This piece hangs a servo motor, shaft up, under a robot's shoulder plate and closes the reducer's grease space. The plate has a Ø63 bore and four M5 threads on a 90 mm circle, the first at 22.5°. The motor is 60 mm square, with a Ø50 pilot 3 mm high and four M5 screws on a 70 mm circle at 45°.

The motor's face must lie 22 mm below the plate's, so that the wave generator on its shaft stands in the reducer's teeth. Motor and flange are lifted out together through a Ø104 hole. The motor weighs 1.3 kg and reacts with 3 N m at peak. We need 400 a year.

Everything here is concentric, so I turn it from 6061 and drill it afterwards. The body is Ø102 × 22 mm: the height is the given motor distance, and the diameter passes the Ø104 hole with 1 mm all round. A spigot 7 mm high enters the plate's bore with 0.1 mm of play, and a Ø50 bore right through takes the motor's pilot.

The two screw circles are turned 22.5° apart. On the 90 mm circle the heads stand outside the motor's square, sunk 6 mm, and can be reached with the motor in place. The motor's own M5 threads are blind, so no grease creeps down them.

Two grooves take O-rings of 1.5 mm cord, one round the spigot and one under the motor's face. Each leaves the cord 1.15 mm, a squeeze of nearly a quarter.

The part in build123d (millimetres):

```python
"""Motor flange."""

import math
from dataclasses import dataclass
from build123d import *

DRAFT = 1  # degrees; lean()'s default, not used in this part
WIDE_FIT = 0.1
LEAD_IN = 0.5
THREAD = {3: (0.5, 2.5, 3.4), 4: (0.7, 3.3, 4.5), 5: (0.8, 4.2, 5.5), 6: (1, 5, 6.6), 8: (1.25, 6.8, 9)}


@dataclass(frozen=True)
class Holes:
    """Like holes at points (x, y), entered at height z and drilled along way (-1 down, 1 up)."""
    at: tuple
    z: float
    way: int
    d: float
    depth: float
    kind: str = "drill"  # drill, tap or ream
    blind: bool = False
    cbore: tuple = ()  # diameter and depth
    sink: float = 0  # chamfer at the mouth

    @property
    def core(self):
        return {"drill": self.d, "tap": THREAD.get(self.d, (0, 0))[1], "ream": self.d - 0.2}[self.kind]

    @property
    def core_depth(self):
        return self.depth + (self.blind and {"drill": 0, "tap": 3 * THREAD.get(self.d, (0,))[0], "ream": 1}[self.kind])


def polar(r, angle, x=0):
    return x + r * math.cos(math.radians(angle)), r * math.sin(math.radians(angle))


def circle_of(count, pcd, start=0, x=0):
    return tuple(polar(pcd / 2, start + 360 * k / count, x) for k in range(count))


def clear(d):
    return THREAD[d][2]


def lean(height, angle=DRAFT):
    return height * math.tan(math.radians(angle))


RING_CORD, RING_GROOVE_W, RING_GROOVE_H = 1.5, 2, 1.15


@dataclass(frozen=True)
class Motor:
    side: float
    flange: float
    stator: float  # flange's face to the stator's end
    encoder: float
    pilot: float
    pilot_h: float
    pcd: float
    screws: int
    screw: int
    shaft: float
    shaft_l: float
    plug_z: float  # height of the power plug

    def holes(self, x=0):
        return circle_of(self.screws, self.pcd, 45, x)


MOTOR_60 = Motor(60, 8, 88, 30, 50, 3, 70, 4, 5, 14, 30, 70)
PLATE_SPIGOT_H = 10
PLATE_BORE = 63
FLANGE_D, FLANGE_H, FLANGE_PILOT_H, FLANGE_PCD = 102, 22, 7, 90
PILOT_RING_Z = 3.5
MOTOR_RING = 53
PLATE_FLANGE_TAPS = Holes(circle_of(4, FLANGE_PCD, 22.5), -PLATE_SPIGOT_H, 1, 5, 12, "tap", True)
FLANGE_HOLES = Holes(PLATE_FLANGE_TAPS.at, -FLANGE_H, 1, clear(5), FLANGE_H, cbore=(9.5, 6))
FLANGE_TAPS = Holes(MOTOR_60.holes(), -FLANGE_H, 1, 5, 14, "tap", True)


def revolved(outside, inside, blends=()):
    """A turned shape from its outer and inner outline, each (r, z) with z rising; blends: (corner, radius)."""
    with BuildPart() as part:
        with BuildSketch(Plane.XZ) as section:
            with BuildLine():
                Polyline(*outside, *inside[::-1], close=True)
            make_face()
            for corner, radius in blends:
                fillet(section.vertices().sort_by_distance((*corner, 0))[0], radius)
        revolve(axis=Axis.Z)
    return part.part


def drill(*patterns, on=Plane.XY):
    """Cuts hole patterns; threads stand at their major diameter, blind holes end in the drill's point."""
    for h in patterns:
        steps = [(h.cbore[0] / 2, 0), (h.cbore[0] / 2, h.cbore[1]), (h.d / 2, h.cbore[1])] if h.cbore else [(h.d / 2 + h.sink, 0)]
        if h.sink:
            steps.append((h.d / 2, h.sink))
        steps.append((h.d / 2, h.depth))
        if h.core_depth > h.depth:
            steps += [(h.core / 2, h.depth), (h.core / 2, h.core_depth)]
        tip = h.core_depth + (lean(h.core / 2, 31) if h.blind else 0)
        cutter = revolved([(r, h.way * z) for r, z in steps], [(0, 0), (0, h.way * tip)])
        add([on * Pos(x, y, h.z) * cutter for x, y in h.at], mode=Mode.SUBTRACT)


def steps(*runs, inside=False, edge=LEAD_IN):
    """An outline (r, z) from runs (diameter, from z, to z) with z rising; edges that stand out are chamfered."""
    way, points = (-1 if inside else 1), []
    for k, (d, z0, z1) in enumerate(runs):
        r = d / 2
        proud = [not 0 <= n < len(runs) or way * (d - runs[n][0]) > 2 * edge for n in (k - 1, k + 1)]
        points += [(r - way * edge, z0), (r, z0 + edge)] if proud[0] else [(r, z0)]
        points += [(r, z1 - edge), (r - way * edge, z1)] if proud[1] else [(r, z1)]
    return points


MOTOR_FLANGE = (steps((FLANGE_D, -FLANGE_H, 0), (PLATE_BORE - WIDE_FIT, 0, FLANGE_PILOT_H)), steps((MOTOR_60.pilot, -FLANGE_H, FLANGE_PILOT_H), inside=True))
PILOT_GROOVE_D = PLATE_BORE - 2 * RING_GROOVE_H


def ring_groove(bore_d, z0, z1):
    with BuildSketch(Plane.XY.offset(min(z0, z1))) as groove:
        Circle((bore_d + RING_CORD + RING_GROOVE_W) / 2)
        Circle((bore_d + RING_CORD - RING_GROOVE_W) / 2, mode=Mode.SUBTRACT)
    extrude(groove.sketch, abs(z1 - z0), mode=Mode.SUBTRACT)


def make_tube(inner, outer, length):
    return revolved([(outer / 2, 0), (outer / 2, length)], [(inner / 2, 0), (inner / 2, length)])


with BuildPart() as flange:
    add(revolved(*MOTOR_FLANGE))
    add(Pos(Z=PILOT_RING_Z - RING_GROOVE_W / 2) * make_tube(PILOT_GROOVE_D, PLATE_BORE, RING_GROOVE_W), mode=Mode.SUBTRACT)
    ring_groove(MOTOR_RING, -FLANGE_H, RING_GROOVE_H - FLANGE_H)
    drill(FLANGE_HOLES, FLANGE_TAPS)

result = flange.part
```
